Design the live electrode of a cold cathode gauge: up to 3.3 kV and 0.7 mA, in high vacuum, struck by the discharge and polished now and then. Distances run upward from its free lower tip.

- A ceramic guides it in a Ø1.55 bore from 33 to 41.5 and must stop at 30. The joint there is made by brazing.
- A sprung ignition aid is pushed on from the lower tip. It grips a Ø1.5 shank and must stop with its upper face at 23.5.
- Between these two stops, earthed Ø5 holes surround the electrode; keep 1.3 clear.
- A slit socket, bore Ø1.4, comes down over the upper end. Its mouth is at 41.8, its bottom at 48.3, and it needs at least 1 mm of full diameter inside.

The tip has no support, so the electrode must be straight and stiff.

Molybdenum is stiff, sputters slowly, and expands little, as alumina does, which suits the braze.

Two neighbours need a stop, at 23.5 and at 30. One thicker waist between these heights serves both. It is Ø2, a shoulder of 0.25 mm all round, and keeps 1.5 mm from the Ø5 holes. I start from Ø2 wire and grind it to Ø1.5 on both sides; the waist is simply what is left.

The length is 44. The upper end then stands 2.2 into the socket, of which 1.5 has full diameter before the socket's own lead-in is taken off.

Both ends taper over 0.7 mm at 30° from the axis. The lower one opens the ignition aid as it is pushed on; the upper one finds the ceramic's bore and spreads the socket.

The part in OpenSCAD (millimetres):

```openscad
// Anode pin.

$fn = 96;

LEAD_ANGLE = 30;  // of lead-ins, from the axis
LEAD = tan(LEAD_ANGLE);
SEAM_Z = 44.5;
SKIRT_H = 1.5;
INSERT_T = 5;
INSERT_Z = 21;
POLE_H = 10.5;
SEAT_H = 5;
AID_ROOM_H = 2.5;
SEAL_GAP = 1.5;
PIN_D = 1.5;
PIN_L = 44;
PIN_POINT = 0.7;
WAIST_D = 2;
POST_SUNK = 0.5;
AID_CLEAR = 1.5;
PIN_Z = INSERT_Z + INSERT_T / 2;
POLE_Z = SEAM_Z + SKIRT_H;
WAIST_Z = POLE_Z + AID_ROOM_H - AID_CLEAR;
SEAT_Z = POLE_Z + POLE_H - SEAT_H;
CERAMIC_Z = SEAT_Z + SEAL_GAP;
WAIST_FROM = WAIST_Z - PIN_Z;
WAIST_TO = CERAMIC_Z + POST_SUNK - PIN_Z;

// A cylinder on the axis, between two heights.
module boss(d, z0, z1) {
    translate([0, 0, z0])
        cylinder(d = d, h = z1 - z0);
}

tip = PIN_D / 2 - PIN_POINT * LEAD;

module pin() {
    rotate_extrude()
        polygon([
            [0, 0], [tip, 0], [PIN_D / 2, PIN_POINT],
            [PIN_D / 2, PIN_L - PIN_POINT], [tip, PIN_L], [0, PIN_L]
        ]);
    boss(WAIST_D, WAIST_FROM, WAIST_TO);
}

pin();
```
